Upper pivot of a heavy screw drive, which turns about it through 120° as a boom swings.

- Datum: inner face of the arm plate that holds the pin. The plate is 20 mm thick, with a 36 mm bore.
- The drive's bronze bush has a 25 mm bore and is 20 mm long. Its flange begins 1.5 mm from the datum.
- Radial load: 8 kN at peak, in both directions. Play here is magnified elevenfold at the boom's tip.
- The drive is already between the plates when the pin goes in, so it must enter from outside and come out again for service.
- Up-and-down play of the drive should be limited here too.
- 60 a year.

The pin is stepped so that it can go in from outside: a 76 mm flange, a 36 mm shank for the plate and a 25 mm journal for the bush. It is turned from C45, with both journals in one chucking to keep them concentric.

The shank and the journal are each 0.03 mm under size. The two plays add up to 0.06 mm, which becomes about 0.66 mm at the boom's tip.

The shank is 21.2 mm long and so stands 1.2 mm out of the plate. That leaves 0.3 mm to the bush's flange, and the step limits the drive's upward play. The journal is 20 mm long, as the bush is. At 8 kN it bears 16 MPa, and with the load 10 mm from the step it bends at 52 MPa.

Four countersunk M6 screws on a 56 mm circle hold the 8 mm flange flush.

CAD program (FreeCAD, mm):

```python
"""Trunnion pin. z starts at the arm plate's outer face, 20 above the datum, and points down into the drive."""

import FreeCAD as App
import Part
from FreeCAD import Vector
from math import cos, radians, sin

ARM_T = 20
TRUNNION_D = 25
TRUNNION_SHANK = 36
TRUNNION_FLANGE = 8
TRUNNION_PCD = 56
CLEARANCE = {5: 5.5, 6: 6.6, 8: 9, 10: 11, 12: 13.5, 16: 17.5}
SUNK = {6: 13.5, 8: 18, 10: 22.5}  # ISO 10642


def polar(r, angle):
    return r * cos(radians(angle)), r * sin(radians(angle))


def circle(pcd, count, first=0):
    return [polar(pcd / 2, first + k * 360 / count) for k in range(count)]


def chamfered(profile):
    """The corners of a turned profile, given as (diameter, z) or (diameter, z, chamfer), as (r, z)."""
    line = [Vector(p[0] / 2, p[1], 0) for p in profile]
    points = []
    for k, p in enumerate(line):
        if len(profile[k]) == 3:
            points += [p + (q - p).normalize() * profile[k][2] for q in (line[k - 1], line[(k + 1) % len(line)])]
        else:
            points.append(p)
    return [(p.x, p.y) for p in points]


def turned(profile):
    points = [Vector(r, 0, z) for r, z in chamfered(profile)]
    face = Part.Face(Part.makePolygon(points + points[:1]))
    return face.revolve(Vector(0, 0, 0), Vector(0, 0, 1), 360)


def sunk(shape, d, mouth, places):
    for place in places:
        shape = shape.cut(Part.makeCylinder(d / 2, 2 * TRUNNION_FLANGE, place))
        shape = shape.cut(Part.makeCone(mouth / 2, 0, mouth / 2, place))
    return shape


TRUNNION_SCREWS = circle(TRUNNION_PCD, 4, 45)
PIN_SHOULDER = ARM_T + 1.2
TRUNNION_END = [(76, -TRUNNION_FLANGE, 0.5), (76, 0, 0.5), (TRUNNION_SHANK - 0.03, 0), (TRUNNION_SHANK - 0.03, PIN_SHOULDER, 0.5),
                (TRUNNION_D - 0.03, PIN_SHOULDER), (TRUNNION_D - 0.03, PIN_SHOULDER + 20, 1), (0, PIN_SHOULDER + 20)]
TRUNNION_PIN = [(0, -TRUNNION_FLANGE), *TRUNNION_END]


def flanged_pin(profile):
    return sunk(turned(profile), CLEARANCE[6], SUNK[6], [Vector(x, y, -TRUNNION_FLANGE) for x, y in TRUNNION_SCREWS])


result = flanged_pin(TRUNNION_PIN)
Part.show(result)
```
